Partway up a survey boat's mast, a satellite aerial must sit level in front and a small camera must look astern.

1. The datum is the mast's axis, at the height of the aerial's base.
2. The mast is a moulded plastic cone, 43.5 mm in radius at the datum and 0.9 mm more for every 100 mm further down. It can stray by almost 1 mm, and it must not be drilled for screws.
3. The aerial is 58 mm across and weighs 80 g. It is centred 76 mm ahead, with two M4 screws from below, 15 mm to either side.
4. Its lead leaves the mast 10 mm above the datum, in front.
5. The camera is a 19 mm cylinder, 26 mm long behind its rim, and weighs 22 g. It looks aft from 80 mm behind the axis, 2 mm below the datum. Its lead leaves the mast at that height.
6. Sun, spray and constant rolling.
7. 40 a year.

Ring, shelf and camera housing in one piece would need a complicated mould, and 40 a year don't justify it. Printed in black PA12, it needs no tool and no joints.

The ring is 22 mm high and 48 mm in outer radius. Its bore follows the mast's taper with a gap of 1 mm, more than the moulding strays. Adhesive fills the gap, so the mast needs no screws. Until it sets, the loose ring could tilt, or slide some 100 mm down the taper. So it is wedged with the shelf level and the camera's way in line with the lead's hole in the mast.

In front, a 5 mm shelf as wide as the aerial reaches out 106 mm. A strut 10 mm thick rises from the mast and meets the shelf under the aerial's centre, so the 80 g doesn't nod as the boat rolls. It is bonded to the mast too. Behind, a block 32 mm wide and 28 mm high has a 19.2 mm bore for the camera, with a 13 mm way for its lead. The aerial's lead passes above the ring.

CAD program (FreeCAD, mm):

```python
"""Mast shelf. A ring with aerial shelf and strut in front, camera pod behind. The brief's datum lies at z = 1153, and x points aft. The ring is clear of the taper: it is held with the camera's way in line with the lead's hole in the mast, and is bonded there."""

import math
import FreeCAD as App
import Part
from FreeCAD import Vector

GNSS_SCREWS = 30
LEAD_HOLE = 12
SLEEVES = {"lower": (674, 1522, 48, 40), "upper": (1592, 2195, 35, 28)}
SHELF_Z = 1153
SHELF_REACH = 106
PUCK_X = -76
PUCK_D = 58
LENS_Z = 1151
SHELF_RING_H, SHELF_STRUT, SHELF_POD = 22, (10, 54), (32, 28)
SHELF_GAP = 1  # for adhesive; more than the moulded sleeve strays


def sleeve_r(name, z):
    foot, top, r0, r1 = SLEEVES[name]
    return r0 + (r1 - r0) * (z - foot) / (top - foot)


def radial(z, r):
    """On the mast's side, in the mast's own coordinates."""
    return Vector(r, 0, z), Vector(1, 0, 0)


SHELF_RING = math.ceil(sleeve_r("lower", SHELF_Z)) + 4


def drills(holes, reach=12):
    """Cutters for holes (places, diameter), each through the wall at its place."""
    return [Part.makeCylinder(d / 2, 2 * reach, at - axis * reach, axis) for places, d in holes for at, axis in places]


def sleeve_body(name, out=0):
    foot, top, r0, r1 = SLEEVES[name]
    return Part.makeCone(r0 + out, r1 + out, top - foot + 2 * out, Vector(0, 0, foot - out))


ring = Part.makeCylinder(SHELF_RING, SHELF_RING_H, Vector(0, 0, SHELF_Z - SHELF_RING_H))

# aerial shelf, round in front and open into the ring
r = PUCK_D / 2
x = -SHELF_REACH + r
outline = Part.Wire([
    Part.Arc(Vector(x, r, SHELF_Z), Vector(-SHELF_REACH, 0, SHELF_Z), Vector(x, -r, SHELF_Z)).toShape(),
    Part.makeLine(Vector(x, -r, SHELF_Z), Vector(0, -r, SHELF_Z)),
    Part.makeLine(Vector(0, -r, SHELF_Z), Vector(0, r, SHELF_Z)),
    Part.makeLine(Vector(0, r, SHELF_Z), Vector(x, r, SHELF_Z)),
])
plate = Part.Face(outline).extrude(Vector(0, 0, -5))

points = [(-88, SHELF_Z - 4), (-40, SHELF_Z - SHELF_STRUT[1]), (-40, SHELF_Z - 40), (-74, SHELF_Z - 4)]
profile = Part.makePolygon([Vector(px, -SHELF_STRUT[0] / 2, pz) for px, pz in points + points[:1]])
strut = Part.Face(profile).extrude(Vector(0, SHELF_STRUT[0], 0))

pod = Part.makeBox(50, *SHELF_POD, Vector(30, -SHELF_POD[0] / 2, LENS_Z - SHELF_POD[1] / 2))
pod = pod.makeFillet(6, [e for e in pod.Edges if e.BoundBox.XLength > 49])

shelf = ring.multiFuse([plate, strut, pod]).removeSplitter()

screws = [(Vector(PUCK_X, y, SHELF_Z), Vector(0, 0, 1)) for y in (-GNSS_SCREWS / 2, GNSS_SCREWS / 2)]
cutters = [sleeve_body("lower", SHELF_GAP),
           *drills([(screws, 4.5), ([radial(LENS_Z, 50)], LEAD_HOLE + 1)]),
           *drills([([radial(LENS_Z, 80)], 19.2)], 26)]
for cutter in cutters:
    shelf = shelf.cut(cutter)

result = shelf
Part.show(result)
```
